A small cover has to keep a pair of ball bearings down in their housing, at the foot of the ball screw that lifts our robot's head.

The bearings' seat is 26 mm across. On the outer rings lies a shim, 19 mm inside and 26 mm outside, picked to stand just proud of the housing so that the cover nips the rings. The housing's flat top has four M3 threads at 22 × 26 mm, centred on the screw. It reaches 29 mm from the centre along the 22 mm direction, and 19 mm at least along the other. The screw, 15 mm in diameter, turns through the middle.

When the drive presses the lift onto its lower stops, the screw pulls the bearings up against the cover with 1.4 kN. At that moment other parts come down to 4.5 mm above the housing, so everything must stay below that. It sits in a dry, greased space. Yearly need: 200.

This is a flat plate with five holes, so it is laser cut from 3 mm stainless 304, then drilled and countersunk. No bending or milling is needed.

The middle hole is 22 mm. The cover thus overlaps the outer ring by 2 mm all round, and passes the turning screw with 3.5 mm to spare.

The outline is 36 × 38 mm with 4 mm corners. It stays on the housing's top and leaves more than 2.5 mm of metal outside each countersink.

The 1.4 kN pull gives 350 N per screw, or 350 / 5.03 = 70 MPa in an M3. The heads are sunk flush, so only the plate's own 3 mm stands up into the 4.5 mm of room. A countersunk M3 head is 1.9 mm deep, and that leaves 1.1 mm of straight hole beneath it; in a 2 mm plate there would be next to nothing.

The model, in build123d:

```python
"""Thrust cover."""

from build123d import *

CLEARANCE = {2: 2.4, 2.5: 2.9, 3: 3.4, 4: 4.5, 5: 5.5, 6: 6.6}
THRUST_BEARING = (10, 26, 8)
THRUST_COVER_T = 3
UP = (0, 0, 1)
STAND, HANG = (Align.CENTER, Align.CENTER, Align.MIN), (Align.CENTER, Align.CENTER, Align.MAX)
CUT = Mode.SUBTRACT


def corners(width, depth, centre=(0, 0)):
    return [(centre[0] + i * width / 2, centre[1] + j * depth / 2) for i in (-1, 1) for j in (-1, 1)]


def seat(point, way):
    """A place on a face, with its z pointing out of the metal."""
    return Location(Plane(origin=point, z_dir=way))


def on(points, z, way=UP):
    return [seat((x, y, z), way) for x, y in points]


THRUST_COVER_HOLES = corners(22, 26)


def disc(d, z0, z1, at=((0, 0),), mode=Mode.ADD):
    with Locations(*[(x, y, z0) for x, y in at]):
        Cylinder(d / 2, z1 - z0, align=STAND, mode=mode)


def pad(outline, z0, z1, mode=Mode.ADD):
    extrude(Pos(0, 0, z0) * outline, z1 - z0, dir=UP, mode=mode)


def rounded(size, radius, centre=(0, 0)):
    with BuildSketch() as outline, Locations(centre):
        RectangleRounded(*size, radius)
    return outline.sketch


def drill(seats, d, depth, point=False):
    with Locations(*seats):
        Cylinder(d / 2, depth, align=HANG, mode=CUT)
        if point:
            with Locations((0, 0, -depth)):
                Cone(0, d / 2, 0.3 * d, align=HANG, mode=CUT)


def countersink(seats, thread, depth):
    with Locations(*seats):
        Cone(thread / 2, 1.12 * thread, 0.62 * thread, align=HANG, mode=CUT)
    drill(seats, CLEARANCE[thread], depth)


with BuildPart() as cover:
    pad(rounded((36, 38), 4), 0, THRUST_COVER_T)
    disc(THRUST_BEARING[1] - 4, 0, THRUST_COVER_T, mode=CUT)
    countersink(on(THRUST_COVER_HOLES, THRUST_COVER_T), 3, THRUST_COVER_T)

result = cover.part
```
